A delivery robot has its emergency stop on the rear hatch, a 2 mm sheet that bulges outward with a 420 mm radius from top to bottom and is straight across. The hatch has a 36 mm hole behind the switch and, on a 46 mm square about it, four 4 mm holes for 3.5 x 13 mm tapping screws. The switch needs a flat, weatherproof mount: it fits a 22.3 mm hole, has a 30 mm collar outside and a 29 mm ring nut inside, and reaches 38 mm behind its seat, while no more than 15 mm is free behind the hatch's outer face because its lead must bend there. People will hit the button hard with a palm, rain runs down the hatch, and 20 mounts a year are wanted.

Of the switch's 38 mm, at most 15 mm may go behind the hatch, so its seat must stand at least 23 mm off. I set it at 29.5 mm, which leaves only 8.5 mm inside.

The housing is a hollow box, 62 mm square, with 3 mm walls and a 3 mm top. Its foot is cut to the hatch's curve, so it sits without rocking and needs only a thin bed of sealant. That curved foot and the blind inside would take several set-ups to mill. Sintered PA12 gives them directly, and 20 a year don't justify a mould.

Four solid corners carry the blow down to the hatch. They have 2.8 mm pilot holes for tapping screws from inside, set square to the curved sheet so that the heads lie flat. No screw shows outside, where it could leak or be undone. The outer edges are rounded.

The part in FreeCAD (millimetres):

```python
"""Stop housing. Its foot follows the hatch.

Z points out of the hatch, and z = 0 lies 0.5 mm under its outer face; X points up the hatch.
"""

import math
import FreeCAD as App
import Part
from FreeCAD import Vector

PILOT = 2.8
THIN = 1.5
SHEET = 2
TAIL = [(0, 30), (420, 51), (0, 150)]
SKIN_T = THIN
HATCH_T = SHEET
HATCH_FACE = SKIN_T - HATCH_T  # the depth of its outside
STOP_BOX = 62
STOP_H = 30
STOP_SCREW = 23
STOP_HOLE = 22.3


def skin_place(s, y=0):
    """A place on the robot's skin, s along the tail's arc from the middle of the housing, and its outward normal."""
    radius = TAIL[1][0]
    normal = Vector(math.sin(s / radius), 0, math.cos(s / radius))
    return Vector(0, y, -radius) + normal * radius, normal


def square(half):
    return [(x, y) for x in (-half, half) for y in (-half, half)]


def centred_box(length, width, bottom, top):
    return Part.makeBox(length, width, top - bottom, Vector(-length / 2, -width / 2, bottom))


housing = centred_box(STOP_BOX, STOP_BOX, -4, STOP_H)
housing = housing.makeFillet(7, [e for e in housing.Edges if e.BoundBox.ZLength > 1])
housing = housing.makeFillet(3, [e for e in housing.Edges if e.CenterOfMass.z > STOP_H - 0.01])

# The cavity leaves a screw post in each corner
inside = STOP_BOX - 6
between = 2 * (STOP_SCREW + 2 - 14 / 2)
cavity = centred_box(inside, between, -7, STOP_H - 3)
cavity = cavity.fuse(centred_box(between, inside, -7, STOP_H - 3)).removeSplitter()
post_edges = [
    e for e in cavity.Edges
    if e.BoundBox.ZLength > 1
    and abs(e.CenterOfMass.x) < between / 2 + 1
    and abs(e.CenterOfMass.y) < between / 2 + 1
]
cavity = cavity.makeFillet(4, post_edges)
housing = housing.cut(cavity)

hatch = Part.makeCylinder(
    TAIL[1][0] - HATCH_FACE, 2 * STOP_BOX, Vector(0, -STOP_BOX, -TAIL[1][0]), Vector(0, 1, 0)
)
housing = housing.cut(hatch)
housing = housing.cut(Part.makeCylinder(STOP_HOLE / 2, STOP_H + 10, Vector(0, 0, -5)))
for s, y in square(STOP_SCREW):
    at, normal = skin_place(s, y)
    housing = housing.cut(Part.makeCylinder(PILOT / 2, 13, at, normal))

result = housing.removeSplitter()
Part.show(result)
```
